We need a wheel for the first two compound gears of a servo; both take the same one, so 100,000 a year.

The wheel is fixed on a steel pinion of 12 teeth (module 0.3, 20°, profile shift +0.45). For 1.2 mm from the pinion's end, which is the datum, those teeth are turned down to 3.94 mm across; behind that they stand at full height, 4.47 mm, as a shoulder. The wheel is driven by another 12-tooth pinion of the same form, at 9.5 mm centres and a reduction of 4.25 : 1.

The case is 16.5 mm wide inside at the wheel, which sits on its centre line. In the harder of the two places the tooth force at stall is 21 N, so 0.16 N·m has to pass into the pinion. Greased, indoors.

A reduction of 4.25 from 12 teeth makes 51. With a profile shift of -0.3 the wheel matches the pinion at 9.5 mm centres and measures 15.7 mm over its tips, which leaves 0.39 mm to each wall.

The wheel is as thick as its seat, 1.2 mm. At 21 N its tooth roots see about 170 MPa, which cold-rolled C260 brass strip carries without hardening. Blanks are punched from the strip, broached, and hobbed.

A plain press fit on so short a seat would have to carry 0.16 N·m by friction. The bore is toothed instead and takes the pinion's 12 turned-down teeth, so their flanks carry the torque. The bore's lands are 3.90 mm across, a press of 0.04 mm that only keeps the wheel centred and in place against the shoulder.

CAD program (FreeCAD, mm):

```python
"""Brass wheel. The wheel of the first and of the second gear."""

import math
import FreeCAD as App
import Part
from FreeCAD import Vector

FAST_PINION = dict(module=0.3, teeth=12, shift=0.45)
FAST_WHEEL = dict(module=0.3, teeth=51, shift=-0.3)
BACKLASH = 0.02  # off the teeth of each gear
KEY_PLAY = 0.03  # across a tooth in a toothed bore
FIRST = dict(pinion=FAST_PINION, wheel=FAST_WHEEL, face=1.2, seat=3.94, press=0.04, pilot=3.4)


def polar(radius, angle):
    return Vector(radius * math.cos(angle), radius * math.sin(angle), 0)


def tip_d(gear):
    return gear["module"] * (gear["teeth"] + 2 + 2 * gear["shift"])


def root_d(gear):
    return gear["module"] * (gear["teeth"] - 2.5 + 2 * gear["shift"])


def half_tooth(gear, radius, thinner):
    """Half the angle that an involute tooth takes up at this radius."""
    pressure, pitch_r = math.radians(gear.get("angle", 20)), gear["module"] * gear["teeth"] / 2
    local = math.acos(min(1, pitch_r * math.cos(pressure) / radius))
    thickness = gear["module"] * (math.pi / 2 + 2 * gear["shift"] * math.tan(pressure)) - thinner
    return thickness / 2 / pitch_r + math.tan(pressure) - pressure - math.tan(local) + local


def gear_face(gear):
    """Involute teeth with rounded roots; one tooth points along +x."""
    tip, root, step = tip_d(gear) / 2, root_d(gear) / 2, 2 * math.pi / gear["teeth"]
    foot = root + 0.2 * gear["module"]
    flank = [(r, half_tooth(gear, r, BACKLASH)) for r in (foot, (foot + tip) / 2, tip)]
    rise, fall = ([polar(r, side * half) for r, half in flank] for side in (-1, 1))
    tooth = [
        Part.Arc(*rise).toShape(),
        Part.Arc(rise[2], Vector(tip, 0, 0), fall[2]).toShape(),
        Part.Arc(*fall[::-1]).toShape(),
        Part.Arc(fall[0], polar(root, step / 2), polar(foot, step - flank[0][1])).toShape(),
    ]
    edges = [
        edge.rotated(Vector(0, 0, 0), Vector(0, 0, 1), math.degrees(k * step))
        for k in range(gear["teeth"])
        for edge in tooth
    ]
    return Part.Face(Part.Wire(edges))


def broach_outline(gear, pilot_d, land_d):
    """Corners of a toothed bore that takes these teeth, from inside the pilot hole out to the lands."""
    step, inner, outer = 2 * math.pi / gear["teeth"], pilot_d / 2 - 0.03, land_d / 2
    flank = [(r, half_tooth(gear, r, BACKLASH - KEY_PLAY)) for r in (inner, (inner + outer) / 2, outer)]
    tooth = [(r, -half) for r, half in flank] + [(outer, 0)] + flank[::-1]
    return [polar(r, k * step + angle) for k in range(gear["teeth"]) for r, angle in tooth]


def toothed_bore(gear, pilot_d, land_d, depth):
    corners = broach_outline(gear, pilot_d, land_d)
    broach = Part.Face(Part.makePolygon(corners + corners[:1])).extrude(Vector(0, 0, depth))
    return broach.fuse(Part.makeCylinder(pilot_d / 2, depth)).removeSplitter()


pair = FIRST

wheel = gear_face(pair["wheel"]).extrude(Vector(0, 0, pair["face"]))
wheel = wheel.cut(toothed_bore(pair["pinion"], pair["pilot"], pair["seat"] - pair["press"], pair["face"]))

result = wheel
Part.show(result)
```
